Granules in a drone's hopper cake if rain gets in, and the pilot opens the hopper at every refill. The lid closes it.

Measured from the hopper's middle axis, y rearward, heights above ground, in mm:

- Collar: 394 wide, y = -132 to 134, top at z = 874. Its front corners are cut 60 x 45 and its rear ones 30 x 30, all rounded to 9.
- Hinge: two fixed pins, 5 across and 5 long, start at x = ±55 and point outward, at y = 154, z = 875, and end in heads 9 across. The hinge block between them is 12 deep and reaches up to z = 880; its foot, 130 wide, runs back to y = 168 and has its top at z = 863. The lid must open at least 100° and reach a stop on the hinge block.
- Catch: a sprung tongue 46 wide stands in front of the collar. Its barb starts 6 from the collar's face and holds down whatever lies under z = 870.6.
- Seal: a soft lip profile 14 wide and 6.5 high, pressed on the collar's top with 20 N.
- Breather: snaps into a 20 mm hole.
- If the open lid is forced, it must not break.
- 500 a year.

Opened at every refill and sometimes forced, the lid should bend before it breaks. I mould it in PP with a 2.5 mm wall, 2.1 mm on the slope between the step and the top. PP also stands up to fertiliser.

The skirt clears the collar by about 3 mm and hangs 6 mm below its top, so rain drips off outside the seal. At its foot a rim 2.5 mm thick reaches 8 mm out from the collar, and the catch's barb snaps over it. Under the ceiling, two ribs hold the seal in place.

At the rear, two ears 4 mm thick carry the hinge bores. Each bore is open to the rear through a 4.4 mm slot, narrower than the 5 mm pin. In normal use the ears stay on. When the lid is pushed past its stop, they spread and let go, and it can be pressed back on. Bores and slots are cut after moulding.

The top is stepped and has a panel in its middle, with the breather's 20 mm hole at one end. The panel is raised by 6 mm, so that the water runs off. Sunk by as much, it would have no outlet: rain would stand in it up to 6 mm deep round the breather, which only snaps in, and could seep through the hole to the granules.

CAD program (FreeCAD, mm):

```python
"""Lid. Its ears are claws: forced past the stop, the lid comes off its pins unbroken."""

import math
import FreeCAD as App
import Part
from FreeCAD import Vector

COLLAR_W = 197
COLLAR_Y = (-132, 134)
COLLAR_TOP = 874
LID_Z = 868
LID_WALL = 2.5
LID_STEP = 880.8
LID_TOP = 895
VENT_AT = (-105, -32)
LID_AXIS = (COLLAR_Y[1] + 20, 875)
LID_KNUCKLE = 110


def tan(degrees):
    return math.tan(math.radians(degrees))


def outline(corners, inset=0, z=0):
    """A wire from corners (x, y, radius) that run anticlockwise, its sides moved in by inset."""
    points, ends = [Vector(c[0], c[1], z) for c in corners], []
    for k, corner in enumerate(corners):
        come = (points[k] - points[k - 1]).normalize()
        go = (points[(k + 1) % len(points)] - points[k]).normalize()
        turn = math.atan2(come.cross(go).z, come.dot(go))
        inward = Vector(0, 0, 1).cross(come + go).normalize()
        tip = points[k] + inward * (inset / math.cos(turn / 2))
        r = max(corner[2] - inset * math.copysign(1, turn), 0.5) if len(corner) > 2 and corner[2] else 0
        run = r * abs(math.tan(turn / 2))
        ends.append((tip - come * run, tip + inward * math.copysign(r / math.cos(turn / 2) - r, turn), tip + go * run))
    edges = []
    for k, (start, middle, end) in enumerate(ends):
        following = ends[(k + 1) % len(ends)][0]
        if (end - start).Length > 1e-6:
            edges.append(Part.Arc(start, middle, end).toShape())
        if (following - end).Length > 1e-6:
            edges.append(Part.LineSegment(end, following).toShape())
    return Part.Wire(edges)


def oblong(x0, x1, y0, y1, r=0):
    return [(x0, y0, r), (x1, y0, r), (x1, y1, r), (x0, y1, r)]


def both_sides(half):
    """Corners on the +x side, rising in y, and their mirror images."""
    return [*half, *[(-c[0], *c[1:]) for c in reversed(half)]]


def skin(*wires):
    """A solid ruled from wire to wire."""
    return Part.makeLoft(list(wires), True, True)


def drafted(corners, z0, z1, angle=1, inset=0):
    """A prism from z0 that narrows toward z1."""
    return skin(outline(corners, inset, z0), outline(corners, inset + abs(z1 - z0) * tan(angle), z1))


def octagon(w, front, rear, front_flat, rear_flat, front_slope=0.75, rear_slope=1.15, r=0):
    return both_sides([(front_flat, front, r), (w, front + (w - front_flat) * front_slope, r), (w, rear - (w - rear_flat) * rear_slope, r), (rear_flat, rear, r)])


def collar_plan(r=20):
    return octagon(COLLAR_W, *COLLAR_Y, COLLAR_W - 60, COLLAR_W - 30, 0.75, 1, r)


def lid_body(t):
    plan = collar_plan()
    body = skin(outline(plan, t - 5.5, LID_Z - bool(t)), outline(plan, t - 5, LID_STEP - t))
    body = body.fuse(skin(outline(plan, 22 + t / 2, LID_STEP - t - 1), outline(plan, 28 + t / 2, LID_TOP - t)))
    panel = both_sides([(112, -92, 20), (136, -32, 20), (112, 28, 20)])  # raised by 6, so that no rain stands round the breather
    return body.fuse(skin(outline(panel, t / 2 - 1, LID_TOP - 1 - t), outline(panel, 6 + t / 2, LID_TOP + 6 - t)))


SEAL_INSET, LID_PIN_D, CLAW_GAP = (7, 21), 5, 4.4

plan, (y, z) = collar_plan(), LID_AXIS
lid = lid_body(0)
lid = lid.fuse(drafted(plan, LID_Z, LID_Z + LID_WALL, 2, -8))
for s in (-1, 1):
    ear = oblong(*sorted((s * (LID_KNUCKLE / 2 + 0.3), s * (LID_KNUCKLE / 2 + 4.3))), COLLAR_Y[1] - 20, y + 8)
    lid = lid.fuse(drafted(ear, LID_Z, z + 12, 0.6))
lid = lid.cut(lid_body(LID_WALL))
for inset in (SEAL_INSET[0] - 1.6, SEAL_INSET[1] - 0.2):  # two ribs hold the seal
    rib = drafted(plan, LID_STEP - 1, COLLAR_TOP + 2.5, 1, inset)
    lid = lid.fuse(rib.cut(drafted(plan, COLLAR_TOP + 2, LID_STEP, 1, inset + 1.8)))
lid = lid.cut(Part.makeCylinder(20 / 2, 10, Vector(*VENT_AT, LID_TOP + 6), Vector(0, 0, -1)))  # the breather's hole, in the raised panel
lid = lid.cut(Part.makeCylinder((LID_PIN_D + 0.2) / 2, 2 * LID_KNUCKLE, Vector(-LID_KNUCKLE, y, z), Vector(1, 0, 0)))
lid = lid.cut(Part.makeBox(2 * LID_KNUCKLE, 10, CLAW_GAP, Vector(-LID_KNUCKLE, y, z - CLAW_GAP / 2)))

result = lid.removeSplitter()
Part.show(result)
```
